The electronics of a patrol robot stand on round decks, and four of these parts hold one deck above the next. Measured from the floor, the lower deck's top is at 511.0 mm and the upper deck's underside at 772 mm; both decks are 3 mm thick and have 6.6 mm holes for M6 screws at 140 mm to each side and 70 mm to front and rear of the robot's middle. A 250 N palm blow on a stop button at 962 mm, from the side, reaches each part as 63 N across it and about 145 N along it, besides some 50 N of weight. Cable harnesses are tied to it. The decks are equipped on a bench and stacked, so each joint is made from outside the deck. Inside the covers it stays dry, and 240 are needed a year.

Length is the only size that must be accurate, and a saw gives that. I use 20 × 20 mm slotted profile in 6063-T6, cut to 261 mm. Its 5 mm core is already the tapping size for M6, so each end only needs a thread, 20 mm deep. An M6 × 20 screw through the 3 mm deck engages about 17 mm of it.

The sideways load decides the end joint. With both ends held square, 63 N over half the length gives 63 × 130 = 8,200 N mm at each deck. The end face resists this about its edge, 10 mm from the screw, so the screw takes about 820 N, and with the lift about 915 N, which an M6 bears easily. A thin round spacer would have a much shorter lever there.

The square section also gives cable ties a firm hold. Both ends are alike, so it cannot be fitted upside down.

The model, in CadQuery:

```python
"""Middle post, built on its own axis: z = 0 is its foot, on the lower deck's top, 511.04 above the floor."""

import math
import cadquery as cq

SHEET = 3.04
PLATE = 4.76
BRIDGE_Z = 157
BRIDGE_TOP = BRIDGE_Z + PLATE
POST, POST_SLOT, POST_LIP = 20, 6, 2
DECK_Z = (508, 772, 1094)
DECK_TOP = [z + SHEET for z in DECK_Z]
POST_FOOT = [BRIDGE_TOP, *DECK_TOP[:2]]
QUARTERS = (0, 90, 180, 270)


def sin(a):
    return math.sin(math.radians(a))


def cos(a):
    return math.cos(math.radians(a))


def post_outline():
    """A 20 x 20 profile with four 6 mm T-slots."""
    h, neck, lip = POST / 2, POST_SLOT / 2, POST / 2 - POST_LIP
    side = [(h, 1 - h), (h, -neck), (lip, -neck), (lip, -5), (6.4, -5), (4.6, -3), (4.6, 3), (6.4, 5), (lip, 5), (lip, neck), (h, neck), (h, h - 1)]
    return [(round(x * cos(a) - y * sin(a), 2), round(x * sin(a) + y * cos(a), 2)) for a in QUARTERS for x, y in side]


POST_L, POST_CORE, POST_THREAD = [top - foot for top, foot in zip(DECK_Z, POST_FOOT)], 5, 20
tier = 1

result = (
    cq.Workplane("XY")
    .polyline(post_outline())
    .close()
    .extrude(POST_L[tier])
    .faces(">Z")
    .workplane(origin=(0, 0, 0))
    .cboreHole(POST_CORE, 6, POST_THREAD)
    .faces("<Z")
    .workplane(origin=(0, 0, 0))
    .hole(6, POST_THREAD)
)
```
